The seeder of a field robot has a welded frame of square tube. This is its upper front member, which ties both sides to the hanger in the middle.

Datum: the beam's middle.
- The hanger is welded to its front face at the middle.
- On each side a 35 mm square rail is welded to its rear face, and a 35 mm upright to its underside, both centred 676.5 mm from the datum.
- Plastic plugs, 3 mm thick outside, close any open tube end.
- Nothing may stand more than 700 mm from the datum, plugs included.
- Load: 0.45 kN down at each side, its share of the loaded seeder at three times gravity.
- Seed dust and rain.
- Ten a year.

All joints are welded to flat faces, so a straight length of square tube is enough, sawn square at both ends and without a single hole.

I choose 35 × 35 mm, the size of rails and uprights, so that their faces meet flush. The length is 1,388 mm: each end lies 694 mm from the middle, level with the rails' outsides, and with its plug it reaches 697.

The wall is 2 mm. The hanger holds the middle, so each half is a cantilever: 450 N × 676 mm gives 304 N m, and over a section modulus of 2,580 mm³ that is 118 MPa, about half of what S235 yields at. A thicker wall would only add weight behind the rear axle.

The part in CadQuery (millimetres):

```python
"""Front seeder beam, drawn on end: z runs along it from its middle, x points to the rear and y down."""

import cadquery as cq

TUBE = 35
TUBE_WALL = 2
SEEDER_Y = 694


def box_section(w, h, wall, length):
    """Hollow section with an outside corner radius of twice its wall."""
    outside = cq.Workplane("XY").box(w, h, length).edges("|Z").fillet(2 * wall)
    inside = cq.Workplane("XY").box(w - 2 * wall, h - 2 * wall, length).edges("|Z").fillet(wall)
    return outside.cut(inside)


beam = box_section(TUBE, TUBE, TUBE_WALL, 2 * SEEDER_Y)

result = beam
```
